Photoresist flies off a 200 mm wafer that spins at up to 10,000 rpm, anticlockwise seen from above, in a deep bowl, and a removable ring at the bowl's mouth has to turn it downward, yet let the wafer be raised out through it. Heights are from the bowl's rim: the bowl's bore is 270 mm, the flange on the rim has a 280 mm mouth and ends 16 mm above, a nozzle sweeps past at 17 mm, the wafer lies 29 mm below, and outside a radius of 105 mm the space is free down to 70 mm below. Four 8 mm pegs, 90° apart and centred 20 mm below the rim, reach inward to a radius of 131.5 mm and must hold the ring down against draught and knocks; it comes out daily, without tools, to be rinsed with organic solvent, and 30 a year don't pay for a mould.

HDPE stands the daily rinse, and the ring is turned from hollow bar, since its middle is open anyway.

The mouth is 220 mm, 10 mm clear all round a 200 mm wafer. From there the underside slopes down and outward at about 49°. Resist leaving the wafer level meets it at a radius of 124 mm and is turned down. The skirt ends 34 mm below the rim, 5 mm lower than the wafer.

The ring rests on the bowl's rim and ends flush with the flange, below the nozzle. It has 0.3 mm of play in the flange's mouth and 0.5 mm in the bowl, measured on the radius.

Four entries and tracks, milled 4 mm deep, make a bayonet that locks with a 15° turn in the spindle's sense, so drag can't undo it. The tracks are 8.4 mm high for the 8 mm pegs, which engage by 3 mm. The skirt's foot is 6 mm thick, which leaves 2 mm behind each entry.

CAD program (build123d, mm):

```python
"""Splash ring. Drops into the flange's mouth and locks with a turn; thrown liquid meets its sloping underside. z = 0 is its seat on the bowl."""

from build123d import *

UP = (0, 0, 1)
FLANGE_T = 20
MOUTH_R = 140
BOWL_R = 135
RIM_SEAT = 4
SPLASH_R = 110
SPLASH_SKIRT = 34
SPLASH_CONE = [(MOUTH_R - 2.3, FLANGE_T - RIM_SEAT), (SPLASH_R, -10)]  # its upper face, as r and z from the bowl's rim
SKIRT_OUT_R, SKIRT_EDGE = BOWL_R - 0.5, 6
BAYONETS, BAYONET_TURN, BAYONET_DOWN = range(45, 360, 90), 15, 20  # the splash ring locks on four pegs, by a turn in the spindle's sense
BAYONET_W = 8.4
BAYONET_FLOOR_R = 130.5
BAYONET_ENTRY_D, BAYONET_ENTRY_ARC, BAYONET_END_D = 14, 4, 20


def turn(*profile, mode=Mode.ADD):
    """Revolves a profile of (r, z) about z."""
    with BuildSketch(Plane.XZ) as section:
        Polygon(*profile, align=None)
    revolve(section.sketch, Axis.Z, mode=mode)


top, outer, roof = FLANGE_T - RIM_SEAT, MOUTH_R - 0.3, BAYONET_W / 2 - BAYONET_DOWN
entry, track = (BAYONET_ENTRY_D, BAYONET_TURN - BAYONET_ENTRY_ARC / 2, BAYONET_ENTRY_ARC, SPLASH_SKIRT), (BAYONET_END_D, 0, BAYONET_TURN, BAYONET_W)
with BuildPart() as p:
    turn((outer, 0), (outer, top), *SPLASH_CONE, (SPLASH_R, -13), (SKIRT_OUT_R - SKIRT_EDGE, -SPLASH_SKIRT), (SKIRT_OUT_R, -SPLASH_SKIRT), (SKIRT_OUT_R, 0))
    for wide, start, arc, high in (entry, track):
        with BuildSketch(Plane.XY.offset(roof)):
            for angle in BAYONETS:
                SlotArc(Edge.make_circle(BAYONET_FLOOR_R + wide / 2, start_angle=angle + start, end_angle=angle + start + arc), wide)
        extrude(amount=-high, dir=UP, mode=Mode.SUBTRACT)

result = p.part
```
